Rain, rinse water and crop spray must not run into the hollow arms of a drone, and each arm has two open tube ends to close. The tube has a 36 mm bore. Three wires leave through every end, parallel to its axis: two of 4.2 mm, at 5.45 mm to either side and 6 mm above the axis, and one of 2.4 mm, 3 mm below it. The seal has to fit round all three, go in by hand and stay put under vibration without glue, so that a wire can be replaced. It carries no other load. With six arms that makes 3,600 a year.

It needs to stretch, seal and shrug off water and chemicals, so it is moulded EPDM. I shape it as a cup rather than a solid plug: a 3 mm floor seals the wires, and a 1.6 mm wall behind it bends enough to be pushed in by hand.

The outside is 36.6 mm, 0.6 mm over the bore, and that interference is what holds it. The cup is 9 mm long, and its last 2 mm taper by 0.7 mm a side to lead it into the tube. The floor ends up in the tube's mouth.

Each wire hole is 0.2 mm under its wire, 4.0 and 2.2 mm, so the rubber grips all round. The mould parts at the floor's outer face, which keeps flash off the sealing band.

CAD program (CadQuery, mm):

```python
"""Tube bung. The cup's floor lies in the tube's mouth, and grips the wires; its rim leads it in, along x."""

import cadquery as cq

ARM_PIN_Y = 5.45
BUNG_D, BUNG_L, BUNG_WEB, BUNG_WALL = 36.6, 9, 3, 1.6  # a rubber cup shuts each end of each arm
POWER_WIRE, PULSE_WIRE, POWER_Z, PULSE_Z, WIRE_GRIP = 4.2, 2.4, 6, -3, 0.2  # the wires and their places in it

r, inside = BUNG_D / 2, BUNG_D / 2 - BUNG_WALL
bung = (
    cq.Workplane("XY")
    .polyline([(0, 0), (0, r), (BUNG_L - 2, r), (BUNG_L, r - 0.7), (BUNG_L, inside), (BUNG_WEB + 0.6, inside), (BUNG_WEB, inside - 0.6), (BUNG_WEB, 0)])
    .close()
    .revolve(360, (0, 0), (1, 0))
)
wires = (
    cq.Workplane("YZ")
    .pushPoints([(-ARM_PIN_Y, POWER_Z), (ARM_PIN_Y, POWER_Z)])
    .circle((POWER_WIRE - WIRE_GRIP) / 2)
    .pushPoints([(0, PULSE_Z)])
    .circle((PULSE_WIRE - WIRE_GRIP) / 2)
    .extrude(BUNG_WEB)
)

result = bung.cut(wires)
```
